A thin metal can encloses the steering servos of a drone, and a lid closes each end. The same lid should fit top and bottom, where it sits turned over and a quarter turn round: 400 a year. The datum is the centre of the lid's outer face, with z outward.

- The can is a Ø71 round with four flats 62 apart. Its wall is 1.2 thick and ends at z −1. Inside, the corners between flats and round have a radius of 9.
- The can is in two halves that come off sideways. Each lid takes four M2 screws through the can at z −4.2, 11 to either side of the middle of two opposite flats: the x flats at one end, the y flats at the other.
- At the upper end, slots 12 wide run up the middle of the +x and −y flats, for moving arms.
- Inside, a servo carrier offers a face at z −2.5 with M2.5 threads at (−13, 0) and (0, 13).
- A Ø12 mast passes through the centre.
- The lid carries only the can and rough handling.

Making one lid fit both ends means putting threads where either end may need them. So there are eight lugs, two at each flat, though only four are used at a time. Each is 4.8 wide and 4 thick, with an M2 thread, and its inner edge stays 2.6 clear of the arm slot.

The lid's edge is a 1 mm flange with the can's own outline, which covers the end of the wall. Below it a step drops inside the wall and locates the two halves.

The load is small, so I thin the lid to a 1.1 mm skin from beneath. It keeps its full 2.5 within a Ø36 boss, where it lies on the carrier and where the two countersunk M2.5 screws need depth. The Ø12.2 centre hole clears the mast.

Lugs, pocket and outline are all milled from 6061, with the side holes drilled in a jig. No end mill can cut a sharp inside corner where a lug's side meets the step, so these sixteen corners have a radius of 1, for a 2 mm cutter. A larger one would run past the flat, which goes on for only 1.0 beyond a lug before the step's own corner begins. Nothing sits in them, and they reach no deeper than the step.

CAD program (CadQuery, mm):

```python
"""Can lid. It has lugs at all four flats, so that it fits either end."""

import cadquery as cq

CLEAR = {2: 2.4, 2.5: 2.9, 3: 3.4, 4: 4.5}
SUNK_HEAD = 2.24  # ISO 10642 head, in diameters
QUARTERS = (0, 90, 180, 270)
MAST_BORE = 12
LID_SCREWS = [(-13, 0), (0, 13)]
CAN_D, CAN_AF, CAN_H, CAN_WALL = 71, 62, 61, 1.2
CAN_SCREW_Y = 11
CAN_SCREW_Z = 26.3
LID_T, LID_FLANGE, LID_RIM, LID_BOSS, LID_SKIN = 2.5, 1, 1.5, 18, 1.1
LID_LUG_T, LID_LUG_W, LID_LUG_H = 4, 4.8, 6.6
LID_LUG_FILLET = 1  # where the lugs' sides meet the step, for a 2 mm cutter
CAN_IN_R = 9

LID_LUGS = [
    cq.Location((0, 0, 0), (0, 0, 1), a)
    * cq.Location((CAN_AF / 2 - CAN_WALL - LID_LUG_T / 2, y * CAN_SCREW_Y, 0))
    for a in QUARTERS
    for y in (-1, 1)
]


def can_plan(inset):
    """A round with four flats."""
    plan = (
        cq.Sketch()
        .circle(CAN_D / 2 - inset)
        .rect(CAN_AF - 2 * inset, CAN_AF - 2 * inset, mode="i")
    )
    if inset:
        plan = plan.vertices().fillet(CAN_IN_R + CAN_WALL - inset).reset()
    return plan


step, side = CAN_AF / 2 - CAN_WALL - LID_RIM, CAN_SCREW_Y + LID_LUG_W / 2
pocket = (
    can_plan(CAN_WALL + LID_RIM)
    .push(LID_LUGS)
    .rect(LID_LUG_T, LID_LUG_W, mode="s")  # it leaves the lugs' feet standing
    .reset()
    .vertices()
    .filter(lambda v: max(abs(v.X), abs(v.Y)) > step - 0.01 and min(abs(v.X), abs(v.Y)) < side + 0.01)
    .fillet(LID_LUG_FILLET)
    .reset()
    .circle(LID_BOSS, mode="s")
)

lug = (
    cq.Workplane("XY")
    .box(LID_LUG_T, LID_LUG_W, LID_LUG_H, centered=(True, True, False))
    .translate((0, 0, -LID_LUG_H))
    .faces(">X")
    .workplane(origin=(0, 0, CAN_SCREW_Z - CAN_H / 2))
    .hole(2)
)

lid = (
    cq.Workplane("XY")
    .placeSketch(can_plan(0))
    .extrude(-LID_FLANGE)
    .union(cq.Workplane("XY").placeSketch(can_plan(CAN_WALL)).extrude(-LID_T))
    .cut(cq.Workplane("XY", origin=(0, 0, -LID_SKIN)).placeSketch(pocket).extrude(-LID_T))
)
for at in LID_LUGS:
    lid = lid.union(cq.Workplane(obj=lug.val().moved(at)))

lid = lid.pushPoints([(0, 0)]).hole(MAST_BORE + 0.2)
lid = lid.pushPoints(LID_SCREWS).cskHole(CLEAR[2.5], SUNK_HEAD * 2.5, 90)

result = lid
```
